A wheeled outdoor robot has two small service openings in the flat deck over its electronics. This part closes one of them.

- The opening is 38 × 38 mm with 4 mm corners. Its centre is the datum.
- M3 nuts are fixed in the deck 25.5 mm either side of the datum, along the robot.
- A separate foam frame seals the joint. The screws have an O-ring in a groove under the head, which seals their holes. Shim rings of 6 mm outside diameter round the screws hold the part 1 mm above the deck.
- The floor of an equipment box lies 6 mm above the deck. Nothing may touch it, including M3 button heads 1.65 mm high.
- At one of the openings a 12 mm spacer stands 34 mm across and 32 mm along from the datum.
- Splashed water and dust reach the deck; there is no other load.
- 300 a year.

Height decides this part. Of the 6 mm under the box, the seal takes 1 and the screw heads 1.65, which leaves 3.35 mm. A flat 2 mm plate fits with 1.35 mm to spare and needs no folded rim.

I laser cut it from 5052 aluminium, tumble it and powder coat it. It measures 52 × 62 mm with 6 mm corners. The 52 mm width gives the foam a 7 mm land beside the opening and stays 2 mm clear of the spacer. Lengthwise the land grows to 12 mm, because the screws and their shim rings have to sit within the sealing frame.

Two 3.4 mm holes, 51 mm apart, take the M3 screws. The shims stop the plate before the foam is crushed, so two screws are enough on a cover this small.

The part in CadQuery (millimetres):

```python
"""Hatch."""

import cadquery as cq

SIDES = (1, -1)  # towards either end of the plate
CLEAR = {3: 3.4, 4: 4.5, 5: 5.5, 6: 6.6, 8: 9}  # clearance holes
SHEET = 2
HATCH_W = 52
HATCH_L = 62
HATCH_LAP = 11
HATCH_SCREWS = [(0, s * (HATCH_L - HATCH_LAP) / 2) for s in SIDES]


hatch = (
    cq.Workplane("XY")
    .rect(HATCH_W, HATCH_L)
    .extrude(SHEET)
    .edges("|Z")
    .fillet(6)
    .cut(cq.Workplane("XY").pushPoints(HATCH_SCREWS).circle(CLEAR[3] / 2).extrude(SHEET))
)

result = hatch
```
